Joins one landing leg to the underside of a drone's frame plate.

- Datum: the point where the leg's axis meets the plate's underside; x is the way the leg leans, z up.
- Leg: round tube, 22 mm outside, leaning 24.5 degrees from plumb toward +x. Its end lies 9 mm along the axis, and a 6 mm cross hole, parallel to y, lies at 29 mm. The leg is one end of a bent tube; the other end is a second leg, which leans another way in a socket of its own.
- Frame: M6 threads above the plate at x = 6, y = ±24.
- In a 3 g landing the leg brings 570 N upward and about 450 N level, along its lean. In flight a hose hung from the landing gear pulls each leg down with 150 N.
- The leg must come off for replacement.
- Rain, spray and grit.
- Yearly need: 480.

The leg meets the plate at an angle, so the piece needs a flat top and a tilted bore. Milled from a 6061-T6 block, it gets the bore and its round boss in soft jaws set to 24.5 degrees.

The bore is 22.2 mm for the 22 mm tube and 28 mm deep. The tube stands on its floor, so the landing push doesn't go through the pin. The 6 mm cross pin carries the 150 N of hose pull and keeps the leg from turning. Driving it out doesn't free the leg on the aircraft: the tube's two ends lean apart and can't be drawn out of two fixed bores. To change the leg, free its tube from the rest of the landing gear, undo the M6 screws of both sockets and take tube and sockets down together; then drive out the pins and pull the sockets off. A 30 mm boss leaves 3.9 mm of wall round the bore.

Two ears, 20 mm wide and 8 mm thick, reach 64 mm across to the M6 screws. The body between them is 43 × 32 mm and is cut off square to the leg, where the boss takes over. A lead-in at the mouth helps the tube enter. The piece is tumbled and anodised against spray.

CAD program (CadQuery, mm):

```python
"""Leg socket."""

import math
import cadquery as cq

LEAD_IN = 0.5
LEG_LEAN = 24.5
LEG_D = 22
SOCKET_X, SOCKET_W, SOCKET_EAR, SOCKET_SCREW = (-12, 31), 32, (20, 64, 8), (6, 24)
SOCKET_FLOOR, SOCKET_STEP, SOCKET_PIN, SOCKET_END, SOCKET_BOSS = 9, 22, 29, 37, 30  # four stations along the leg from the datum, then the boss's diameter
CLEAR = {3: 3.4, 4: 4.5, 5: 5.5, 6: 6.6}

LEG_WAY = cq.Vector(math.sin(math.radians(LEG_LEAN)), 0, -math.cos(math.radians(LEG_LEAN)))


def across_leg(station):
    """A workplane square to the leg, at a station along it."""
    return cq.Workplane(cq.Plane(LEG_WAY * station, (0, 1, 0), LEG_WAY))


def seat(station, d, depth):
    """A fitting bore with its lead-in."""
    bore = across_leg(station).circle(d / 2).extrude(-depth)
    lead_in = cq.Solid.makeCone(d / 2, d / 2 + LEAD_IN, LEAD_IN, LEG_WAY * (station - LEAD_IN), LEG_WAY)
    return bore.union(cq.Workplane(obj=lead_in))


def socket_plan():
    """A leg socket seen from below."""
    r = 4
    left, right = SOCKET_X
    ear_left, ear_right = SOCKET_SCREW[0] - SOCKET_EAR[0] / 2, SOCKET_SCREW[0] + SOCKET_EAR[0] / 2
    side, ear_end = SOCKET_W / 2, SOCKET_EAR[1] / 2
    # the two left-hand rounds meet with no straight between them
    return (
        cq.Workplane("XY")
        .moveTo(left, 0)
        .lineTo(left, side - r)
        .tangentArcPoint((left + r, side), relative=False)
        .tangentArcPoint((ear_left, side + r), relative=False)
        .lineTo(ear_left, ear_end - r)
        .tangentArcPoint((ear_left + r, ear_end), relative=False)
        .lineTo(ear_right - r, ear_end)
        .tangentArcPoint((ear_right, ear_end - r), relative=False)
        .lineTo(ear_right, side + r)
        .tangentArcPoint((ear_right + r, side), relative=False)
        .lineTo(right - r, side)
        .tangentArcPoint((right, side - r), relative=False)
        .lineTo(right, 0)
        .mirrorX()
    )


SOCKET_H, SOCKET_BORE = 41, LEG_D + 0.2


def make_leg_socket():
    """Bolts under the lower plate; x is the way that its leg leans."""
    socket = socket_plan().extrude(-SOCKET_H)
    below_ears = (
        cq.Workplane("XY", origin=(0, 0, -SOCKET_EAR[2]))
        .pushPoints([(0, k * SOCKET_W) for k in (-1, 1)])
        .rect(3 * SOCKET_W, SOCKET_W)
        .extrude(-SOCKET_H)
    )
    past_step = across_leg(SOCKET_STEP).circle(2 * SOCKET_W).extrude(SOCKET_H)
    boss = across_leg(SOCKET_STEP).circle(SOCKET_BOSS / 2).extrude(SOCKET_END - SOCKET_STEP)
    pin = (
        cq.Workplane("XZ", origin=(LEG_WAY * SOCKET_PIN).toTuple())
        .circle(6 / 2)
        .extrude(SOCKET_W, both=True)
    )
    screws = (
        cq.Workplane("XY")
        .pushPoints([(SOCKET_SCREW[0], k * SOCKET_SCREW[1]) for k in (-1, 1)])
        .circle(CLEAR[6] / 2)
        .extrude(-SOCKET_EAR[2])
    )
    return (
        socket.cut(below_ears)
        .cut(past_step)
        .union(boss)
        .cut(seat(SOCKET_END, SOCKET_BORE, SOCKET_END - SOCKET_FLOOR))
        .cut(pin)
        .cut(screws)
    )


result = make_leg_socket()
```
